Job: hold a small brushed motor against a gearbox in a toy car. Datum: the motor's axis and front face; z runs backward from that face, x and y across, millimetres.
- Motor, type 130: 20.1 over the round, 15.1 over flats that face ±y, 25 long with some spread. The last 5 of that is a plastic end cap, 0.5 smaller all round. Rear boss up to 10 across. Solder tags 6.6 from the axis along x, 3 long.
- The gearbox offers two posts with faces at z 6, at x ±14, 4.7 across, for 2.3 self-tapping screws. It centres the motor's front by its boss.
- The car's other motor lies beside this one, 18 from axis to axis in y, in a holder like this, so each has 9 from its axis.
- The other gearbox's face is at z 30.
- Resists 4.6 mN m of stall torque. The motor gives off about 1 W while running.
- Two a car, 200,000 a year.

A cup that grips the flats stops the motor from turning and needs no clamp screws in the can. ABS is stiff enough for 4.6 mN m, and one moulding does the job.

The cup's walls are 1.05 mm thick. Over the flats it measures 8.85 mm from the axis, just inside the 9 mm that each motor has. Its room is 0.25 mm larger than the can all round at the mouth and narrows to about 0.1 mm at z 20, where the can meets its end cap, so the can enters easily and has little side play. A chamfer leads it in.

Motors vary in length, so four small cones, 0.6 mm high on a 1.2 mm base, stand on the floor at z 25.3 and crush as the screws pull the flange onto the posts. Cones of 0.3 mm would be too low: their tips would stand at z 25.0, so they would only touch a 25 mm motor, and a shorter one would be loose endways by all that it lacks. The tips of these, blunt and 0.2 mm across, stand at z 24.7 and pinch motors from just over 24.7 to about 25.1 mm long, and the motor's length tolerance must lie within that. At 25.1 mm a third of the cones' height is left, which the crushed plastic needs; a longer motor could hold the flange off its posts. The floor has a 10.4 mm window for the rear boss, with slots at its sides for the solder tags. Four vents along the flats let heat out. The flange is 1.3 mm thick and carries both screw holes.

CAD program (OpenSCAD, mm):

```openscad
// Motor cradle. The origin is the brief's, but z runs forward here, so the brief's z 6 is -6.

$fn = 96;

WALL = 1.3;
DRAFT = 1;
LEAST_DRAFT = 0.6;
CLEAR_D = 2.6;
BOSS_D = 5;
LEAD_IN = 0.4;
MOTOR_D = 20.1;
MOTOR_FLATS = 15.1;
MOTOR_L = 25;
MOTOR_TAB_X = 6.6;
// its flange off the case, its screws from the motor's axis
CRADLE_GAP = 6;
CRADLE_EAR = 14;
CRADLE_WALL = 1.05;
// it passes a rear boss of up to 10; room behind the can, and the higher pips that crush to suit the can's length
CRADLE_WINDOW = 10.4;
CRADLE_SPARE = 0.3;
CRADLE_PIP = 0.6;
CRADLE_FLOOR = -MOTOR_L - CRADLE_SPARE;
EPS = 0.01;

function about(middle, size) = [middle - size / 2, middle + size / 2];

// Stands its children at z0, pointing toward z1.
module toward(z0, z1) {
    translate([0, 0, z0]) mirror([0, 0, z1 < z0 ? 1 : 0]) children();
}

// An upright peg, d across at z0 and narrowing toward z1. It starts `over` before z0, on the same slope.
module post(x, y, z0, z1, d, draft = DRAFT, over = 0) {
    length = abs(z1 - z0);
    translate([x, y, 0]) toward(z0, z1) translate([0, 0, -over])
        cylinder(h = length + over, r1 = d / 2 + over * tan(draft), r2 = d / 2 - length * tan(draft));
}

// A block between two x and two y at z0, narrowing toward z1. It starts `over` before z0, on the same slope.
module pad(xs, ys, z0, z1, draft = DRAFT, over = 0) {
    length = abs(z1 - z0);
    start = [xs[1] - xs[0], ys[1] - ys[0]] + 2 * over * tan(draft) * [1, 1];
    end = [xs[1] - xs[0], ys[1] - ys[0]] - 2 * length * tan(draft) * [1, 1];
    translate([(xs[0] + xs[1]) / 2, (ys[0] + ys[1]) / 2, 0]) toward(z0, z1) translate([0, 0, -over])
        linear_extrude(height = length + over, scale = [end[0] / start[0], end[1] / start[1]])
            square(start, center = true);
}

// The motor's section, round with two flats, grown all round at z0 and narrowing toward z1.
module can(grow, z0, z1, draft = 0, over = 0) {
    intersection() {
        post(0, 0, z0, z1, MOTOR_D + 2 * grow, draft, over);
        pad(about(0, 2 * MOTOR_D), about(0, MOTOR_FLATS + 2 * grow), z0, z1, draft, over);
    }
}

module cradle_vents() {
    for (x = [-2.8, 2.8], s = [-1, 1])
        pad(about(x, 2), about(s * (MOTOR_FLATS / 2 + 1), 3.4), CRADLE_FLOOR - 1.1, CRADLE_FLOOR + 13, over = EPS);
}

module cradle_room() {
    can(0.25, -CRADLE_GAP, CRADLE_FLOOR, LEAST_DRAFT, EPS);
    can(0.25 + LEAD_IN, -CRADLE_GAP, -CRADLE_GAP - 1, 30, EPS);
}

module cradle_flange() {
    toward(-CRADLE_GAP, -CRADLE_GAP - WALL) linear_extrude(WALL) hull()
        for (x = about(0, 2 * CRADLE_EAR)) translate([x, 0]) circle(d = BOSS_D);
}

module cradle_openings() {
    translate([0, 0, -CRADLE_GAP - MOTOR_L]) linear_extrude(MOTOR_L + EPS) {
        circle(d = CRADLE_WINDOW);
        offset(r = 0.5) square([2 * MOTOR_TAB_X + 2 - 1, 3.4 - 1], center = true);
        for (x = about(0, 2 * CRADLE_EAR)) translate([x, 0]) circle(d = CLEAR_D);
    }
}

module cradle() {
    difference() {
        union() {
            can(0.25 + CRADLE_WALL, -CRADLE_GAP, CRADLE_FLOOR - 1.1, LEAST_DRAFT);
            cradle_flange();
        }
        cradle_room();
        cradle_vents();
        cradle_openings();
    }
    for (x = about(0, 12.4), y = about(0, 9.2))
        post(x, y, CRADLE_FLOOR, CRADLE_FLOOR + CRADLE_PIP, 1.2, 40, EPS); // 40 degrees leaves them a blunt tip
}

cradle();
```
